- Holds one 0.5 mL dose, within 10%, between two valve fittings. Bubbles must be visible; no metal. 2,000 a year.
- Datum: coil centre, on the table. Sealing faces at (-53, 35.5) and (58, 38.5) mm, axes 3.4 mm up. The tails run back towards -y, leaning inward 3.5° and 10°.
- Each tail is straight for 19.5 mm, then curves inward at 150 mm radius through 8° in a sleeve.
- Fittings slip over 1.59 mm and squeeze the tube by up to 0.13 mm.
- A 43 mm sleeve at radius 47.3 mm, 272° anticlockwise from +x and centred 3.2 mm up, gathers every pass, 1.6 mm between centres at its middle and 2.1 mm at its ends.
- Coil room: 115 mm across, 8 mm thick.
- 35 bar, proof 105 bar; at most 0.6 bar loss with water at 10 mL/min.
- Dilute nitric acid, water, ethanol.

Bubbles must show and metal is barred, so I use translucent PFA in stock 1/16 inch size, which suits the fittings. The bore is 0.7 mm. At a yield of 14 MPa the wall gives way at 14 x ln(1.59/0.7) = 11.5 MPa, above the proof pressure; a 0.76 mm bore would reach only 10.3 MPa.

One unbroken length runs from face to face, so there is no joint to trap sample. It makes four turns and passes through the gathering sleeve five times, in a ring of five seats. Between passes the turns lie loose, at radii of about 40 to 52 mm. The length comes to 1,379 mm, which holds 531 µL and loses 0.39 bar.

The tube is cut square from the reel and coiled by hand. Each lot's bore is checked by weighing a water-filled length, because 0.025 mm on the bore moves the dose by 7%.

The model, in CadQuery:

```python
"""Tube."""

from math import copysign, cos, radians, sin, sqrt
import cadquery as cq

TUBE_D = 1.59  # 1/16 inch
TUBE_BORE = 0.7  # stock 1/16 inch x 0.7 mm tube, cut from the reel
THREAD_L = 9
GRIP_D = 6.8
GRIP_L = 8
NUT_L = THREAD_L + GRIP_L
HEAD_L = 1.5
RING_PROUD = 1  # neck and flare stand out of the nut
SHRUNK_BORE = 1.52  # round each pass of the tube
RELIEF_R = 150
RELIEF_ARC = 8
MARKER_WALL = 0.7  # the bundle's girth holds its waist open at 4.1 across, against a free bore of 3
MARKER_R, MARKER_AT, MARKER_ARC = 47.3, 272, 52  # radius, bearing and sweep about the coil's centre
WAIST_ARC = 15  # it narrows over this sweep on each side of its middle
MARKER_FROM, MARKER_TO = MARKER_AT - MARKER_ARC / 2, MARKER_AT + MARKER_ARC / 2
NUT_AT = HEAD_L + RING_PROUD
NUT_END = NUT_AT + NUT_L
LEFT_END, RIGHT_END = (-53, 35.5, 3.5), (58, 38.5, -10)
PASSES, FIRST_SEAT = 5, 54  # degrees up from outward, about the bundle's middle
PACK, SPLAY = 1.6, 2.1  # between centres, at the waist and in the ends
SEAT_RATIO = 0.5 / sin(radians(180 / PASSES))  # the ring's radius for each mm between centres
BUNDLE_Z = MARKER_WALL + SHRUNK_BORE / 2 + SPLAY * SEAT_RATIO
BEARINGS = (0, 60, 120, 180)
TURNS = (
    ((45, 5.2), (47, 3.6), (47.5, 4.2), (46.5, 4.6)),
    ((41.5, 3.6), (44, 3.8), (45.5, 3.8), (41.5, 2.6)),
    ((40.5, 1.2), (42.5, 1.2), (46.5, 1.2), (45, 1.2)),
    ((43, 1.2), (47, 1.2), (51.5, 1.2), (47.5, 1.2)),
)


def polar(bearing, radius, height):
    return cq.Vector(radius * cos(radians(bearing)), radius * sin(radians(bearing)), height)


def end_plane(x, y, lean):
    """A fitting's frame: origin on the sealing face, z back along the tube, x toward the coil."""
    return cq.Plane((x, y, GRIP_D / 2), polar(lean, copysign(1, -x), 0), polar(lean - 90, 1, 0))


LEFT, RIGHT = end_plane(*LEFT_END), end_plane(*RIGHT_END)


def seat(n, bearing):
    """Radius and height of pass n in the marker sleeve."""
    spacing = PACK + (SPLAY - PACK) * sin(radians(90) * min(abs(bearing - MARKER_AT) / WAIST_ARC, 1)) ** 2
    angle = radians(FIRST_SEAT + 360 / PASSES * n)
    return MARKER_R + spacing * SEAT_RATIO * cos(angle), BUNDLE_Z + spacing * SEAT_RATIO * sin(angle)


def tail(end):
    """Centre line from a fitting: straight to the back of the nut, then the relief sleeve's curve.

    Gives the three points along it and the direction at the last.
    """
    arc = radians(RELIEF_ARC)
    face = end.toWorldCoords((0, 0, 0))
    back = end.toWorldCoords((0, 0, NUT_END))
    tip = end.toWorldCoords((RELIEF_R * (1 - cos(arc)), 0, NUT_END + RELIEF_R * sin(arc)))
    return face, back, tip, end.xDir * sin(arc) + end.zDir * cos(arc)


def biarc(a, way_a, b, way_b):
    """Knee and end of two tangent arcs from a to b, with the given direction at each."""
    chord, spread = b - a, 2 * (1 - way_a.dot(way_b))
    along = chord.dot(way_a + way_b)
    leg = (sqrt(along**2 + spread * chord.Length**2) - along) / spread
    knee = (a + b + (way_a - way_b) * leg) * 0.5
    return [knee, b]


def held_pass(n):
    """Point and direction of pass n at the marker sleeve's ends and along its waist."""
    return [
        (polar(bearing, *seat(n, bearing)), polar(bearing + 90, 1, 0))
        for bearing in (MARKER_FROM, MARKER_AT - WAIST_ARC, MARKER_AT, MARKER_AT + WAIST_ARC, MARKER_TO)
    ]


def stations(n):
    """Point and direction of turn n at each bearing."""
    rows = [
        (MARKER_TO - 360, *seat(n, MARKER_TO)),
        *((b, *place) for b, place in zip(BEARINGS, TURNS[n])),
        (MARKER_FROM, *seat(n + 1, MARKER_FROM)),
    ]
    for before, (bearing, radius, height), after in zip(rows, rows[1:], rows[2:]):
        swing, out, up = (b - a for a, b in zip(before, after))
        way = polar(bearing, out, up) + polar(bearing + 90, radius * radians(swing), 0)
        yield polar(bearing, radius, height), way.normalized()


def tube_path():
    """The tube's centre line, from the left sealing face to the right one."""
    left_face, left_back, left_tip, left_way = tail(LEFT)
    right_face, right_back, right_tip, right_way = tail(RIGHT)

    # ends of the arcs, each tangent to the one before
    points = [left_tip]
    here = left_tip, left_way
    for n in range(PASSES):
        first, *waist, last = held_pass(n)
        points += [*biarc(*here, *first), waist[0][0]]
        for a, b in zip(waist, waist[1:]):
            points += biarc(*a, *b)
        points.append(last[0])
        here = last
        for there in stations(n) if n < len(TURNS) else [(right_tip, right_way * -1)]:
            points += biarc(*here, *there)
            here = there
    points.append(right_back)

    edges = [cq.Edge.makeLine(left_face, left_back)]
    for point in points:
        edges.append(cq.Edge.makeTangentArc(edges[-1].endPoint(), edges[-1].tangentAt(1), point))
    edges.append(cq.Edge.makeLine(right_back, right_face))
    return cq.Wire.assembleEdges(edges)


path = tube_path()
outside = TUBE_D
bore = TUBE_BORE

result = (
    cq.Workplane(LEFT)
    .circle(outside / 2)
    .circle(bore / 2)
    .sweep(path, transition="transformed")
)
```
